Children tow this engine by a string, and this piece is what they tie it to. It sits at the middle of the front beam, which is 0.4 mm sheet.

Take the beam's front face and the engine's middle plane as datums. The beam has two slots, 2.6 mm wide and 1.8 high, centred 7.3 mm either side of the middle. Behind it, the space is free out to 12.1 mm from the middle. In front, the two buffer heads start 9.9 mm from the middle, and their faces are 12.5 mm ahead of the beam; stay behind those faces, so that the buffers take any bump. The piece should point forward and 18° upward. The pull is 5 N, in any forward direction. It gets painted with the rest of the body. Yearly need: 8,000.

A bent wire does the whole job: two legs through the slots, joined by a crossbar in front. It is 1.5 mm mild steel, formed with straight legs. Once through the beam, the ends are clenched outward behind it and soldered, so a pull straight out bears on the bent feet. Pulled up or down, though, the round feet would turn behind the beam, and there the solder carries the load: it must run along both feet and fill the slots.

The legs are 14 mm apart between centres, which leaves 12.5 mm inside for a string and 2.1 mm to each buffer head. The feet end 10.5 mm from the middle, inside the free space. Pointing 18° upward, the loop reaches 11.5 mm ahead of the beam, 1 mm short of the buffers' faces. The front corners have a 3 mm radius, easy on string and fingers.

The worst pull is square to the loop at a corner: 5 N × 11.3 mm = 57 N mm on one leg, or 170 MPa, which the wire still takes. The solder is less sure: about the feet, the same pull comes to 5 N × 12.5 mm = 63 N mm, and what holds it depends on the fillets. Pull the first soldered loops with 5 N on a spring balance, square to the loop at each corner, up and down. If one shifts, make the feet 3 mm long instead of 2; they then end 11.5 mm from the middle, still inside the free space.

The model, in CadQuery:

```python
"""Coupling. Its feet are clenched behind the beam, and soldered.

x = 0 is the feet's centre line, 1.15 mm behind the beam's front face.
The loop is drawn flat; on the engine it is tilted 18° upward about that line.
"""

import cadquery as cq

WIRE_D = 1.5
LOOP_Y = 7
LOOP_L = 8
LOOP_CORNER = 3
LOOP_FOOT = 2
LOOP_BEND = 1.5

start = (0, -LOOP_Y - LOOP_BEND - LOOP_FOOT)

line = (
    cq.Workplane("XY")
    .moveTo(*start)
    .line(0, LOOP_FOOT)
    .tangentArcPoint((LOOP_BEND, LOOP_BEND))
    .line(LOOP_L, 0)
    .tangentArcPoint((LOOP_CORNER, LOOP_CORNER))
    .line(0, 2 * (LOOP_Y - LOOP_CORNER))
    .tangentArcPoint((-LOOP_CORNER, LOOP_CORNER))
    .line(-LOOP_L, 0)
    .tangentArcPoint((-LOOP_BEND, LOOP_BEND))
    .line(0, LOOP_FOOT)
    .wire()
)

result = cq.Workplane("XZ", origin=(*start, 0)).circle(WIRE_D / 2).sweep(line)
```
